This is the thumb piece that frees a tool from a robot's wrist. It slides radially in a ring of 70 mm diameter and carries the locking tooth.

From the ring's axis: the pocket's floor is at 20 mm and its mouth at the rim, 35 mm. The pocket is 10.05 x 6.05 mm with corners of 2.05 mm radius. The tooth's centre rests at 30.5 mm and must move 3.5 mm inward to unlock. Its shank is 4.02 mm in diameter and 5.5 mm long, and points across the 6.05 mm side. A spring of 3.8 mm outside diameter stands on the pocket's floor; it is 8 mm long at rest and may be pressed to 4.5 mm. The tooth can bring in 950 N across the slide. Bare hands use it daily, in splashes. We need 400 a year.

The slide must move freely, stop at the right place and not rust under a thumb. I mill it from 303 stainless as a 10 x 6 mm bar with 2 mm corners, which leaves 0.05 mm of play in the pocket.

Its length of 15 mm does two jobs. At rest the foot is 3.5 mm above the pocket's floor, so the floor ends the stroke. The top stands 3.5 mm out of the rim, so a thumb that presses it flush has unlocked the tool.

The spring sits in a flat-bottomed bore, 4.1 mm across and 4.5 mm deep. When the latch is down, the whole spring is inside. The tooth's hole is reamed to 4 mm through the thickness, 7 mm above the foot, for a press fit of 0.02 mm. That leaves 0.5 mm between the two bores. Both ends have 0.4 mm bevels.

The model, in CadQuery:

```python
"""Release latch. z counts outward from its foot, which rests 23.5 mm from the ring's axis."""

import cadquery as cq

CHANGER_D = 70
LATCH_W = 10
LATCH_T = 6
LATCH_PROUD = 3.5
LATCH_R = 2
LATCH_L = 15
LATCH_TRAVEL = 3.5
LEAD_IN = 0.4
TOOTH_R = 30.5
TOOTH_SHANK = (4, 5.5)
LATCH_SPRING_D = 3.8
LATCH_SPRING_FITTED = 8
LATCH_FOOT = CHANGER_D / 2 + LATCH_PROUD - LATCH_L

latch = (
    cq.Workplane("XY")
    .rect(LATCH_T, LATCH_W)
    .extrude(LATCH_L)
    .edges("|Z")
    .fillet(LATCH_R)
    .faces("<Z or >Z")
    .edges()
    .chamfer(LEAD_IN)
)

# tooth
latch = (
    latch.faces(">X")
    .workplane(origin=(0, 0, TOOTH_R - LATCH_FOOT))
    .hole(TOOTH_SHANK[0])
)

# spring seat
latch = (
    latch.faces("<Z")
    .workplane(origin=(0, 0, 0))
    .hole(LATCH_SPRING_D + 0.3, LATCH_SPRING_FITTED - LATCH_TRAVEL)
)

result = latch
```
